A flat lead of three wires, each 1.25 mm across and side by side, leaves a small racing servo through a wall 1 mm thick. The opening is 4.8 mm wide and 2.3 mm high, centred on the lead, and is split across so that it closes when the cover goes on. This part protects the lead there from bending, tugging and dust at -10 to 60 °C; inside the wall it has 6.5 mm of width and 2.1 mm of depth before a circuit board. Make 10,000 a year.

The split opening means the part can be laid in place and needn't be pushed through a hole, so it can have a full flange inside. That flange is 6 x 2.9 mm and 0.9 mm thick, wider and higher than the opening, and stops the grommet from being pulled out.

I mould it in NBR rubber, which stays flexible and stands up to grease. The waist in the wall is 2.6 mm high in a 2.3 mm opening, so closing the cover squeezes it by 0.3 mm, onto the lead and against the edges.

The slot is 3.5 x 1.0 mm for a lead of 3.75 x 1.25 mm. It grips all along, and the lead is bonded in it so that a tug goes to the flange. Outside, a sleeve 6.1 mm long spreads the bend that would otherwise fall at the wall's edge. A blade on a slide forms the slot in the mould.

CAD program (OpenSCAD, mm):

```openscad
// Grommet. Along x; the case's end face is x = 0.

$fn = 96;

wall = 1;
wire_d = 1.25;
lead_squeeze = 0.25;  // the grommet's slot is this much under the lead all along, and the lead is bonded in it
sleeve_l = 6.1;
sleeve_w = 5.4;
sleeve_h = 2.9;
sleeve_r = 0.4;
waist_w = 4.8;  // the notch in the case; closing it squeezes the grommet onto the lead
waist_h = 2.3;
waist_squeeze = 0.3;
flange_w = 6;
flange_h = 2.9;
flange_t = 0.9;
eps = 0.01;

module rounded_rectangle(w, h, r) {
    offset(r = r)
        square([w - 2 * r, h - 2 * r], center = true);
}

module slot(l, d) {
    hull()
        for (x = [-1, 1] * (l - d) / 2)
            translate([x, 0])
                circle(d = d);
}

// Profile's x along y, its y along z, extruded along +x
rotate([90, 0, 90])
difference() {
    union() {
        translate([0, 0, -sleeve_l])
            linear_extrude(sleeve_l)
                rounded_rectangle(sleeve_w, sleeve_h, sleeve_r);
        // the waist runs into the sleeve and the flange
        translate([0, 0, -eps])
            linear_extrude(wall + 2 * eps)
                square([waist_w, waist_h + waist_squeeze], center = true);
        translate([0, 0, wall])
            linear_extrude(flange_t)
                rounded_rectangle(flange_w, flange_h, sleeve_r);
    }
    translate([0, 0, -sleeve_l - eps])
        linear_extrude(sleeve_l + wall + flange_t + 2 * eps)
            slot(3 * wire_d - lead_squeeze, wire_d - lead_squeeze);
}
```
